- Clamps the outer ring of a motor's front ball bearing into its flange. Datum: the ring's rear face, positive to the rear.
- Bearing 35 across; its inner ring, 21.4 across, turns. The flange's face lies at -0.15.
- Three M2 x 16 screws come from the front on a 41.5 circle, at 90°, 210° and 330°. Their tips end at 3.0, and nothing can be held from behind.
- Two 2 mm spring pins (ISO 8752, 2.3 to 2.4 across when free) in the flange, on the same circle at 30° and 150°, stand out to 1.85.
- Coils begin at 4.0; the housing's bore is 55.
- It is slipped over the shaft's 18 collar before the bearing. A ring 27 across on the rotor must stop it from reaching the magnets.
- Carries 68 N along the shaft.
- One per motor, 100,000 a year.

A flat plate does this job, so it is blanked from DC01 sheet and zinc plated. No spanner reaches behind it, so the plate itself is tapped M2. At 2.66 mm thick it gives over six turns of thread, for 23 N a screw, and ends 1.3 mm short of the coils.

It touches the bearing before the flange, because the ring stands 0.15 proud. The screws therefore always clamp the ring.

The bore of 23 clears the turning inner ring by 0.8 mm a side and passes the 18 collar, but cannot pass the 27 ring on the rotor. The body is 41 across. Five ears of R3.7 carry metal round the screws and pins, and reach 24.5 from the axis, inside the housing. The pins are to turn the plate to its place before the screws look for their threads. Spring pins can jam in its 2.1 holes: the flange squeezes such a pin to 2.0 only inside its own hole, and the free end opens toward 2.4. Holes of 2.5 would pass it, but could leave 0.5 mm of play and a thread 0.4 off its screw, twice what the flange's 2.4 screw holes let a screw shift. So the plate's holes stay at 2.1, and the flange's designer is asked for solid pins in place of the spring pins: 2 m6 x 6, pressed into holes reamed to 2 P7 and standing out just as far. These leave 0.09 mm of play in the plate. The flange must get them before the plate is made.

CAD program (CadQuery, mm):

```python
"""Bearing retainer."""

import math
import cadquery as cq

RETAINER_CIRCLE, RETAINER_FIRST = 41.5, 90  # circle of the flange's screws and pins, and the angle of the first screw
RETAINER_T, RETAINER_BORE, RETAINER_OD, RETAINER_EAR = 2.66, 23, 41, 3.7  # its bore clears the bearing's inner ring, but stops at the rotor's 27 ring
DOWEL_HOLE = 2.1  # for solid 2 m6 pins in the flange; a spring pin's free end can jam in it
DOWEL_ANGLES = (30, 150)


def polar(radius, degrees):
    return radius * math.cos(math.radians(degrees)), radius * math.sin(math.radians(degrees))


RETAINER_SCREWS = [polar(RETAINER_CIRCLE / 2, RETAINER_FIRST + 120 * k) for k in range(3)]
RETAINER_PINS = [polar(RETAINER_CIRCLE / 2, angle) for angle in DOWEL_ANGLES]


def is_ear_corner(edge):
    c = edge.Center()
    return abs(c.y) > 0.1 and abs(math.hypot(c.x, c.y) - RETAINER_OD / 2) < 0.01


plate = (
    cq.Workplane("XY")
    .circle(RETAINER_OD / 2)
    .extrude(RETAINER_T)
    .pushPoints(RETAINER_SCREWS + RETAINER_PINS)
    .circle(RETAINER_EAR)
    .extrude(RETAINER_T)
    .edges("|Z")
    .filter(is_ear_corner)
    .fillet(2)
)

result = (
    plate.faces(">Z")
    .workplane(origin=(0, 0, 0))
    .hole(RETAINER_BORE)
    .pushPoints(RETAINER_SCREWS)
    .hole(2)
    .pushPoints(RETAINER_PINS)
    .hole(DOWEL_HOLE)
)
```
